Each wheel's gearmotor has to be held between the two halves of its leg. Design the piece that does it; 1,500 a year.

Datum: the gearbox's front face, on the shaft's axis. The gearbox has a 20 mm pilot standing 2.5 proud and four M3 threads, 6.4 deep, on a 26 mm circle at 45°. We stock M3 × 8 screws. The leg's four bracket feet lie in the same plane, at ±13.47 vertically and ±24.63 horizontally, each 6.4 × 6.35 mm with a 6-32 thread. The screws there are 6.35 long and need at least 3.5 mm of thread.

The wheel's hub starts 11 mm in front of the face, and the tyre's side comes to 6.2 mm, heads included. The wheel pushes up with 67 N at worst, 36 mm out, and a stalled motor twists with 2.9 N m.

Gearbox face and bracket feet share a plane, so a flat plate in front of both does the job, with no bends or spacers.

The thickness has a narrow window. Below 2.5 mm the gearbox's pilot would stand out of the plate; above 2.85 mm the 6-32 screws would lose their 3.5 mm of thread. At 2.54 mm, the 0.100 inch sheet, they keep 3.81, and the M3 screws reach 5.46 into threads 6.4 deep.

The outline, 34 × 57.2 mm, just covers the feet. The pilot hole is 20.1 mm, so the pilot centres the motor and the M3 holes can be a loose 3.4. Four more 3.6 mm holes lie on the 38.1 mm circle.

The wheel's 67 × 36 = 2,410 N mm twists the plate on its way to the two sides. Half of that, over the 26.8 mm left between the holes, gives about 21 MPa. 6061-T6 sheet is ample. It is laser-cut, then bored and drilled in one set-up so the pilot and holes agree.

A plate of 2.66 mm, in the middle of the window, would cover the pilot with more to spare, but aluminium sheet is not stocked in that thickness. The 0.100 inch sheet is, and covers the pilot by 0.04 mm. A sheet at the thin end of its tolerance may let the pilot show by about 0.1 mm, which touches nothing with the hub 11 mm out.

CAD program (CadQuery, mm):

```python
"""Motor plate. Z = 0 is the gearbox's front face, with the wheel toward +Z; X is vertical and Y horizontal."""

from math import radians, sin
import cadquery as cq

CLEAR = 3.6
CHANNEL = 38.1
HALF = CHANNEL / 2
PITCH = 19.05
OUTER_STEP = HALF * sin(radians(45))  # the 1.5 inch bolt circle
BRACKET_AT = 2 * PITCH - OUTER_STEP
PLATE_W, PLATE_H, PLATE_T, PLATE_R = 57.2, 34.0, 2.54, 1.5  # 0.100 inch sheet
PILOT_D = 20.0
FACE_CIRCLE = 26.0
PLATE_HOLES = [(x * OUTER_STEP, y * across) for x in (-1, 1) for y in (-1, 1) for across in (OUTER_STEP, BRACKET_AT)]
FACE_HOLES = [(x * FACE_CIRCLE / 2 * sin(radians(45)), y * FACE_CIRCLE / 2 * sin(radians(45))) for x in (-1, 1) for y in (-1, 1)]
PILOT_HOLE, M3_CLEAR = PILOT_D + 0.1, 3.4


plate = (
    cq.Workplane("XY")
    .box(PLATE_H, PLATE_W, PLATE_T, centered=(True, True, False))
    .edges("|Z")
    .fillet(PLATE_R)
    .faces(">Z")
    .workplane(origin=(0, 0, 0))
    .hole(PILOT_HOLE)
    .pushPoints(PLATE_HOLES)
    .hole(CLEAR)
    .pushPoints(FACE_HOLES)
    .hole(M3_CLEAR)
)

result = plate
```
